A clamp jaw swings on this upright pin. Measured each way from the arm's mid-plane, two bronze bushes of 31.8 mm bore in the arm reach from 65 to 103 mm, and the jaw's two plates, with 32 mm holes, lie from 104 to 119.9 mm. The pin turns with the jaw: a 9.5 mm head plate with a 32.05 mm hole lies on the upper jaw plate and is to be fixed to the pin's top end. A 3.4 mm washer lies under the lower plate, and the pin must be secured below it, yet draw out upward for service. Clamping loads each end with about 22 kN. The arm may stop at any angle, even upside down. Production takes 300 a year.

Bending between jaw plate and bush sets the diameter. With 22 kN acting 28 mm from the middle of the bush, a 31.65 mm pin sees about 196 MPa, and S355 bar carries that. The diameter leaves 0.15 mm of play in the bushes and 0.35 mm in the jaw plates.

The pin is 258.8 mm long, turned between collet and centre. Its top end finishes flush with the head plate and has a 5.5 mm chamfer, which the weld to the head fills. Near the bottom is a groove 29.9 mm across and 1.5 mm wide for a standard retaining ring, with 0.8 mm of play beyond the washer. The groove lies outside the jaw plate, so it weakens no loaded section. A 1.5 mm chamfer leads the pin into the bushes from above.

The model, in CadQuery:

```python
"""Jaw pin."""

import cadquery as cq

LUG_T = 4.76
PLATE = 9.53
JAW_T = 15.88
CHAMFER = 1.5
ARM_OUT = 98.43
PIN_D = 31.65
JAW_PLAY = 0.8  # between each bush and its jaw plate, and between washer and groove
JAW_IN = ARM_OUT + LUG_T + JAW_PLAY
JAW_OUT = JAW_IN + JAW_T
SHIM_T = 3.42
GROOVE_D = 29.9
GROOVE_W = 1.5
GROOVE_Z, PIN_END, WELD_CHAMFER = JAW_OUT + SHIM_T + JAW_PLAY, JAW_OUT + PLATE, 5.5

pin = (
    cq.Workplane("XY")
    .cylinder(2 * PIN_END, PIN_D / 2)
    .faces("<Z").edges().chamfer(CHAMFER)
    .faces(">Z").edges().chamfer(WELD_CHAMFER)
)

# the groove for its retaining ring
groove = (
    cq.Workplane("XY", origin=(0, 0, -GROOVE_Z - GROOVE_W))
    .circle(PIN_D)
    .circle(GROOVE_D / 2)
    .extrude(GROOVE_W)
)

result = pin.cut(groove)
```
